A robotic mower keeps its battery and electronics in a plastic tub with a screwed-on lid, and this part keeps hose water out of that joint. The tub's rim has a groove 3.8 mm wide and 2.3 mm deep. Its centreline is a rectangle of 487.4 × 297.4 mm with corners of 33.7 mm radius; the lid's flat face closes it, pulled down by fourteen screws until plastic meets plastic. The joint sits outdoors for years, is opened now and then for service, and must seal again afterwards. We need 20,000 a year.

The groove gives a closed path about 1,512 mm long, so I make the seal as an endless ring. A cut cord would have a joint, and that is where it would leak.

A round cord of 3 mm stands 0.7 mm proud of the 2.3 mm groove, which is a squeeze of 23%. Its section is 7.1 mm² in a groove of 8.7 mm², so it fills about 81%. The rubber has room to spread sideways, and the lid can still close fully onto the rim.

Silicone keeps its spring after long compression and through heat and frost, so the same ring can go back after service. It is pressed in a mould that already has the rounded corners, so it lies in the groove without being stretched. The mould parts at the cord's mid-height. That puts the flash at the sides, away from the top and bottom lines that do the sealing.

The part in build123d (millimetres):

```python
"""Rim seal."""

import math
from build123d import *

TUB_X = (-384, 100)
TUB_HALF = 147
TUB_R = 32
CORD = 3
GROOVE_OUT = 1.7


def outline(points, z, r=0, inset=0.0):
    """A closed outline at height z, counter-clockwise, with corners of radius r (one, or one for each), moved in by inset."""
    corners, edges = [Vector(x, y, z) for x, y in points], []
    for k, radius in enumerate(r if isinstance(r, (list, tuple)) else [r] * len(points)):
        a, b = (corners[k] - corners[k - 1]).normalized(), (corners[(k + 1) % len(corners)] - corners[k]).normalized()
        turn, left = math.atan2(a.cross(b).Z, a.dot(b)), Vector(-a.Y - b.Y, a.X + b.X).normalized()
        p, radius = corners[k] + left * (inset / math.cos(turn / 2)), radius and radius - math.copysign(1, turn) * inset
        reach, bulge = radius * abs(math.tan(turn / 2)), math.copysign(radius, turn) * (1 / math.cos(turn / 2) - 1)
        edges.append((p - a * reach, p + left * bulge, p + b * reach))
    wire = []
    for (start, middle, end), following in zip(edges, edges[1:] + edges[:1]):
        wire += [Edge.make_three_point_arc(start, middle, end)] if (start - end).length > 1e-6 else []
        wire.append(Edge.make_line(end, following[0]))
    return Wire(wire)


path = outline([(TUB_X[0], -TUB_HALF), (TUB_X[1], -TUB_HALF), (TUB_X[1], TUB_HALF), (TUB_X[0], TUB_HALF)], 0, TUB_R, -GROOVE_OUT)
with BuildPart() as seal:
    with BuildSketch(Plane(path @ 0, z_dir=path % 0)):
        Circle(CORD / 2)
    sweep(path=path)

result = seal.part
```
